A hobby servo needs 200,000 of these compound gears a year, each turning freely at up to 750 rpm on the 1.5 mm brass shaft of an angle sensor and passing on 23 N·mm at stall. Taking the floor boss under the gear as height 0, a nylon pinion of 12 teeth (module 0.3, shift 0.35) drives it at -0.2 to 1.23 mm, and it drives a glass-filled nylon wheel of 24 teeth (module 0.45, shift -0.4) at 1.4 to 3.1 mm; both are on an axis 7.2 mm away, with a 22.5° pressure angle. The output gear lies above at 3.35 mm, and any push on the steering horn must pass down through this gear to the boss. Walls stand 5.9 mm from the axis.

Acetal suits a gear that spins on brass and meshes with nylon on both sides: it slides well, and unlike plastics wear each other less. It is injection moulded in one piece.

The 36-tooth wheel gives 3:1 and is 11.22 mm across, 0.3 mm clear of the walls. The pinion has 8 teeth of module 0.45. At stall they carry 23 / 1.8 = 12.8 N over 1.7 mm, about 35 MPa, roughly half of acetal's yield, so no glass is needed.

The hub is 3.25 mm long and leaves 0.1 mm of play in all between boss and output gear. It is therefore a short solid post that carries the horn's push. Its upper end is a collar 2.6 mm across, which keeps the rubbing radius small. The bore is 1.55 mm, 0.05 mm over the shaft. The wheel's underside has a recess 0.12 mm deep outside the ring that rests on the boss. The gate's spot in it, 0.8 mm across, is left level with the ring, so the gate must be trimmed flush: the driving pinion's own wheel turns 0.25 mm below.

The part in CadQuery (millimetres):

```python
"""Third gear. Heights are from the base of the servo's case; the top of the floor boss, height 0 in the brief, is at z = 19.4."""

from math import acos, atan2, cos, degrees, pi, radians, sin, tan
import cadquery as cq


class Mesh:
    def __init__(self, module, pinion, wheel, shift, addenda, centres, z, face):
        self.module, self.pinion, self.wheel, self.shift = module, pinion, wheel, shift
        self.addenda, self.centres, self.z, self.face = addenda, centres, z, face


PIN_OFFSET = 7.2
MESH_3 = Mesh(0.3, 12, 36, 0.35, (0.95, 1.05), PIN_OFFSET, 19.45, 1.05)
MESH_4 = Mesh(0.45, 8, 24, 0.4, (0.9, 1.0), PIN_OFFSET, 20.8, 1.7)
MESH_5 = Mesh(0.4, 9, 27, 0.2, (1.0, 0.9), PIN_OFFSET, 22.75, 3.0)
PRESSURE_ANGLE = radians(22.5)
BACKLASH = 0.04
TIP_CLEARANCE = 0.22  # modules
THRUST, THRUST_WIDTH, END_PLAY, RUNNING, BORE_BREAK = 0.12, 0.55, 0.1, 0.05, 0.1  # a thrust collar; play along and across a pin
WEB_R, WEB_RECESS = (1.5, 4.3), 0.12
GEAR_GATE, GEAR_GATE_D = (3.0, -0.25), 0.8  # the gate's spot, left at full height in the recessed web
OUTPUT_AXIS = (0, 0)
MIDDLE_AXIS = (0, -PIN_OFFSET)
THIRD_HUB = (MESH_3.z, MESH_5.z - END_PLAY / 2)
POT_SHAFT_D = 1.5


def bearing_to(a, b):
    """Direction from axis a to axis b, in degrees."""
    return degrees(atan2(b[1] - a[1], b[0] - a[0]))


def polar(r, angle):
    return r * cos(angle), r * sin(angle)


def level(z):
    return cq.Workplane("XY", origin=(0, 0, z))


def toothed(z, module, teeth, shift, turn, addendum, dedendum):
    """Involute spur outline with round roots; one tooth points along turn."""
    pitch_r = module * teeth / 2
    base_r, tip_r, root_r = pitch_r * cos(PRESSURE_ANGLE), pitch_r + module * (addendum + shift), pitch_r - module * (dedendum - shift)
    start_r = max(base_r, root_r + 0.3 * module)
    thickness = module * (pi / 2 + 2 * shift * tan(PRESSURE_ANGLE)) - BACKLASH / 2

    def half(r):
        roll = acos(min(base_r / r, 1))
        return thickness / (2 * pitch_r) + tan(PRESSURE_ANGLE) - PRESSURE_ANGLE - tan(roll) + roll

    radii = [start_r + (tip_r - start_r) * t for t in (0, 0.12, 0.35, 0.65, 1)]
    step = 2 * pi / teeth
    outline = level(z).moveTo(*polar(start_r, radians(turn) - half(start_r)))
    for k in range(teeth):
        a = radians(turn) + k * step
        outline = (
            outline.spline([polar(r, a - half(r)) for r in radii[1:]], includeCurrent=True)
            .threePointArc(polar(tip_r, a), polar(tip_r, a + half(tip_r)))
            .spline([polar(r, a + half(r)) for r in radii[-2::-1]], includeCurrent=True)
            .threePointArc(polar(root_r, a + step / 2), polar(start_r, a + step - half(start_r)))
        )
    return outline.close()


def pinion_outline(mesh, turn, z):
    own, mate = mesh.addenda
    return toothed(z, mesh.module, mesh.pinion, mesh.shift, turn, own, mate + TIP_CLEARANCE)


def wheel_outline(mesh, axis, driver, z):
    mate, own = mesh.addenda
    shift = mesh.centres / mesh.module - (mesh.pinion + mesh.wheel) / 2 - mesh.shift
    return toothed(z, mesh.module, mesh.wheel, shift, bearing_to(axis, driver) + 180 / mesh.wheel, own, mate + TIP_CLEARANCE)


axis = OUTPUT_AXIS
driver = MIDDLE_AXIS
driven = MIDDLE_AXIS
wheel_mesh = MESH_3
pinion_mesh = MESH_4
hub = THIRD_HUB
pin_d = POT_SHAFT_D

low, high = wheel_mesh.z, wheel_mesh.z + wheel_mesh.face
collar_z = hub[1] - THRUST
bore_r = (pin_d + RUNNING) / 2

wheel = wheel_outline(wheel_mesh, axis, driver, low).extrude(wheel_mesh.face)
pinion = pinion_outline(pinion_mesh, bearing_to(axis, driven), high).extrude(collar_z - high)
collar = level(collar_z).circle(pin_d / 2 + THRUST_WIDTH).extrude(THRUST)
gate = level(low).center(*GEAR_GATE).circle(GEAR_GATE_D / 2).extrude(WEB_RECESS)
web = level(low).circle(WEB_R[1]).circle(WEB_R[0]).extrude(WEB_RECESS).cut(gate)
bore = level(hub[0]).circle(bore_r).extrude(hub[1] - hub[0])

gear = wheel.union(pinion).union(collar).cut(web).cut(bore)
gear = (
    gear.faces("<Z or >Z")
    .edges("%CIRCLE")
    .filter(lambda e: abs(e.radius() - bore_r) < 0.01)
    .chamfer(BORE_BREAK)
)

result = gear
```
